Before each cut, the user of a dividing head locks the spindle with a short lever. The lever turns this shaft, which squeezes a slit collar shut. Sizes run left from the head's middle plane.

- The body has a 10 mm bore from its side face at 45.5 mm to 25 mm, then an M8 x 1 thread to 9 mm.
- The collar's lug has a round seat 5.8 mm across, with its floor at 7.5 mm and its mouth at 8.7 mm.
- The lug needs 2,100 N. The lever turns about 60 degrees from free to tight.
- Hand force: 100 N at most, acting 35 mm from the shaft's axis. Take friction as 0.15.
- The handle is a separate part with an M6 stud, 8 mm long, and a 7.5 mm shoulder. Fingers must clear the body's side.
- Coolant and oil reach it, and it is used at every division.
- Make 1,500 a year.

The hand force decides this part, and most of it goes into friction. The thread is given and takes about 1.7 N m at 2,100 N. The end that rubs on the lug is free to choose, so I turn it down to a 5.5 mm point, which also fits the lug's seat. It costs 2,100 x 0.15 x 5.5 / 3 = 580 N mm, where a full 8 mm end would cost 840. Together that is about 2.3 N m, or 66 N at 35 mm.

The point is 4.5 mm long and reaches the seat's floor while 13 mm of thread is engaged. The 9.9 mm shank behind stops 5 mm short of the end of its bore, so all the thrust goes to the lug.

Outside the body the shaft grows to an 18 mm boss with a cone. The M6 hole is square to the cone, which leans the handle 18 degrees outward and gives the fingers room. On the bare cone the handle's flat shoulder would touch at two spots and stand 1 mm clear at the sides, where the hand's push needs support, so the handle could rock and work loose. The hole therefore has a spot face 8 mm across and 1.2 mm deep, on which the whole shoulder seats. It leaves 8.8 mm of thread for the 8 mm stud.

Turned C45 steel is strong enough: the point carries 2,100 / 23.8 = 88 MPa. It is blackened against rust.

The part in build123d (millimetres):

```python
"""Lock shaft. It pushes with a small point, so that less of the lever's torque goes in friction.

z = 0 is the head's middle plane, and sizes to the left of it are negative.
"""

from math import radians, tan
from build123d import *

EASY = 0.1
EDGE = 0.5
COARSE = {3: 0.5, 4: 0.7, 5: 0.8, 6: 1, 8: 1.25, 10: 1.5}  # ISO metric pitches
LEVER_D, BOSS_X, CONE_D, CONE_RIM, CONE_L, CONE_ANGLE = 10, -52, 18, 6, 11.5, 18
STUD_D = 6
STUD_TAP = 10
SPOT_D, SPOT_DEPTH = 8, 1.2  # flat seat for the handle's shoulder
LOCK_POINT_D = 5.5
LOCK_THREAD = 8
LOCK_SCREW = (-30, -12)
LOCK_TIP = -7.5
UP = (Align.CENTER, Align.CENTER, Align.MIN)
CUT = Mode.SUBTRACT


def rounds(start, *steps, mode=Mode.ADD):
    """Cylinders along z, end to end; each step is (diameter, where it ends)."""
    for d, end in steps:
        with Locations((0, 0, (start + end) / 2)):
            Cylinder(d / 2, abs(end - start), mode=mode)
        start = end


def tapped(d, depth, pitch=None):
    """A blind thread down from z = 0; its core hole goes two pitches further."""
    pitch = pitch or COARSE[d]
    rounds(1, (d, -depth), (d - pitch, -depth - 2 * pitch), mode=CUT)


def rims(piece, *places):
    """The circular edges at each (diameter, z)."""
    return [e for e in piece.edges().filter_by(GeomType.CIRCLE) for d, z in places
            if abs(2 * e.radius - d) < 0.15 and abs(e.arc_center.Z - z) < 0.01]


CONE_END = BOSS_X - CONE_RIM - CONE_L
CONE_END_R = CONE_D / 2 - CONE_L * tan(radians(CONE_ANGLE))
HANDLE_SEAT = Pos((CONE_D / 2 + CONE_END_R) / 2, 0, CONE_END + CONE_L / 2) * Rot(0, 90 + CONE_ANGLE, 0)


def lever_boss():
    with BuildPart() as boss:
        rounds(BOSS_X - CONE_RIM, (CONE_D, BOSS_X))
        with Locations((0, 0, CONE_END)):
            Cone(CONE_END_R, CONE_D / 2, CONE_L, align=UP)
        chamfer(rims(boss, (CONE_D, BOSS_X), (2 * CONE_END_R, CONE_END)), EDGE)
        with Locations(HANDLE_SEAT):
            tapped(STUD_D, STUD_TAP)
            rounds(1, (SPOT_D, -SPOT_DEPTH), mode=CUT)
    return boss.part


with BuildPart() as shaft:
    rounds(BOSS_X, (LEVER_D - EASY, LOCK_SCREW[0]), (LOCK_THREAD, LOCK_SCREW[1]), (LOCK_POINT_D, LOCK_TIP))
    chamfer(rims(shaft, (LOCK_THREAD, LOCK_SCREW[1])), 0.8)
    add(lever_boss())

result = shaft.part
```
